A gearmotor that swings a dinosaur figure's forearms must hang below one of the torso's rails. Take the shoulder shaft's axis as datum, x forward and y up. The rail is a 40 mm square tube falling 12° toward the front; its underside passes 45 mm above the datum, measured square to the rail. The motor's axis belongs at x = −256, y = −45. Its 80 mm round gearbox seats in the same plane as the rail's inner side face, with the body under the rail. It has a 24 mm pilot and three M6 threads on a 56 mm circle, at 110°, 230° and 350° from forward. The crank's rod pulls with 380 N, 35 mm off the seat. Forty a year, on a steel frame outdoors.

Gearbox seat and rail face share one plane, so a single flat plate joins them without a bend or a spacer. It laps the rail's inner face and hangs down to the motor.

The top edge is 100 mm long and runs parallel to the rail, 8 mm below its upper face, which leaves a ledge for the weld. The overlap is 32 mm. From there the sides run down to two corners of 20 mm radius round the gearbox.

The motor hangs 143 mm below the rail and the crank's pin passes 25 mm lower still, so the rod's 380 N gives up to 64 N m in the plate's own plane. Over a width of about 98 mm that is some 7 MPa in 6 mm plate. The 35 mm offset also twists it, to about 10 MPa in shear. S355 is far from its limit; the thickness is there for stiffness.

The laser cuts a 24.4 mm hole for the pilot, which centres the motor, and three of 6.6 mm for the screws.

The part in build123d (millimetres):

```python
"""Arm motor plate."""

import math
from collections import namedtuple
from itertools import pairwise
from build123d import *

def polar(r, angle):
    return Vector(r * math.cos(math.radians(angle)), r * math.sin(math.radians(angle)))


def heading(way):
    return math.degrees(math.atan2(way.Y, way.X))


def at(place, *point):
    return (place * Pos(*point)).position


def reach(centre, arm, pin, rod_length, near):
    """The angle, nearest to near, of an arm about centre whose end lies a rod's length from pin."""
    d = pin - centre
    turn = math.degrees(math.acos((arm ** 2 + d.length ** 2 - rod_length ** 2) / (2 * arm * d.length)))
    return near + min(((heading(d) + s * turn - near + 180) % 360 - 180 for s in (1, -1)), key=abs)


HIP_AT = (-120, 0, 1620)
RAIL_SLOPE, RAIL_Y, RAIL_Z = 12, 75, 45  # the torso's two rails fall toward the neck
RAILS = Rot(0, RAIL_SLOPE, 0)
SHOULDER_ON_RAILS = (1050, 0, -20.3)
FIGURE = Rot(0, 0, -90)
SIDE = Rot(90, 0, 0)  # stands a plate up: its x forward, its y up, its z to the right
HIP = FIGURE * Pos(HIP_AT)
SHOULDER = HIP * Pos(at(RAILS, SHOULDER_ON_RAILS))
Plate = namedtuple("Plate", "t outline holes taps reamed windows", defaults=((), (), (), ()))  # corners x, y[, radius]; holes x, y, diameter
Lever = namedtuple("Lever", "hub length tip")  # an outline round two circles
Motor = namedtuple("Motor", "box deep worm can long shaft key pcd screws screw plate crank_z crank_t pin spacer")
Drive = namedtuple("Drive", "plane motor rocker angle crank turn centre rod lie range")
FRAME_BOX = (40, 40, 2)
HALF_BOX = FRAME_BOX[0] / 2
CLEARANCE = {3: 3.4, 6: 6.6, 8: 9, 10: 10.5, 12: 13.5}
SMALL = Motor(80, 42, 30, 60, 155, 12, 4, 56, 3, 6, 6, 14, 12, 8, 3)


def crank_drive(plane, motor, rocker, middle, posed, crank, rod_length, hand, lie):
    """A crank and rocker in a plane whose z = 0 is the gearbox's face. middle: the rocker at mid-stroke; posed: how far from there it stands;
    hand: the side on which the motor lies; lie: the way in which its can points."""
    swing = math.degrees(math.asin(crank / rocker))
    centre = polar(math.sqrt(rocker ** 2 - crank ** 2), middle) + polar(rod_length, middle + 90 * hand)
    turn = reach(centre, crank, polar(rocker, middle + posed), rod_length, middle)
    return Drive(plane, motor, rocker, middle + posed, crank, turn, centre, rod_length, lie, [-int(swing) - posed, int(swing) - posed])


ARM_DRIVE = crank_drive(SHOULDER * SIDE * Pos(0, 0, HALF_BOX - RAIL_Y), SMALL, 140, -100 - RAIL_SLOPE, 10, 25, 220, -1, 170)


def motor_holes(drive):
    m = drive.motor
    screws = [drive.centre + polar(m.pcd / 2, drive.lie + (k + 0.5) * 360 / m.screws) for k in range(m.screws)]
    return [(drive.centre.X, drive.centre.Y, 2 * m.shaft + 0.4), *((p.X, p.Y, CLEARANCE[m.screw]) for p in screws)]


def round_motor(drive, *corners):
    return [(drive.centre.X + x, drive.centre.Y + y, 20) for x, y in corners]


def on_rails(drive, along, up):
    p = at(drive.plane.inverse() * HIP * RAILS, along, 0, up)
    return p.X, p.Y


RAIL_TOP = RAIL_Z + HALF_BOX
ARM_MOTOR_PLATE = Plate(SMALL.plate, [on_rails(ARM_DRIVE, 885, RAIL_TOP - 8), on_rails(ARM_DRIVE, 785, RAIL_TOP - 8), *round_motor(ARM_DRIVE, (-52, -42), (38, -42))], motor_holes(ARM_DRIVE))


def corners(points, radii):
    """For each bend of a path: where it starts, its middle, where it ends, its angle and its radius."""
    points, out = [Vector(p) for p in points], []
    for k, (a, b, c) in enumerate(zip(points, points[1:], points[2:])):
        u, v, r = (b - a).normalized(), (c - b).normalized(), radii[k] if isinstance(radii, list) else radii
        half = math.radians(u.get_angle(v)) / 2
        out.append((b - u * r * math.tan(half), b + (v - u).normalized() * r * (1 / math.cos(half) - 1), b + v * r * math.tan(half), u.get_angle(v), r))
    return out


def flat(outline):
    """A face inside an outline whose corners may have a radius."""
    if isinstance(outline, Lever):
        angle = math.degrees(math.acos((outline.hub - outline.tip) / outline.length))
        a, b = polar(outline.hub, angle), Vector(outline.length, 0) + polar(outline.tip, angle)
        face = Face(Wire([Edge.make_line(b, a), Edge.make_three_point_arc(a, (-outline.hub, 0), (a.X, -a.Y)), Edge.make_line((a.X, -a.Y), (b.X, -b.Y)),
                          Edge.make_three_point_arc((b.X, -b.Y), (outline.length + outline.tip, 0), b)]))
    else:
        points = [p[:2] for p in outline]
        bends = corners([points[-1], *points, points[0]], [p[2] if len(p) > 2 else 0 for p in outline])
        face = Face(Wire([edge for a, b in pairwise([*bends, bends[0]])
                          for edge in ([Edge.make_three_point_arc(*a[:3])] if a[4] else []) + [Edge.make_line(a[2], b[0])]]))
    return face if face.normal_at().Z > 0 else -face


spec = ARM_MOTOR_PLATE

with BuildPart() as piece:
    with BuildSketch() as blank:
        add(flat(spec.outline))
        for window in spec.windows:
            add(flat(window), mode=Mode.SUBTRACT)
        for x, y, d in (*spec.holes, *spec.taps, *spec.reamed):
            with Locations((x, y)):
                Circle(d / 2, mode=Mode.SUBTRACT)
    extrude(blank.sketch, amount=spec.t)

result = piece.part
```
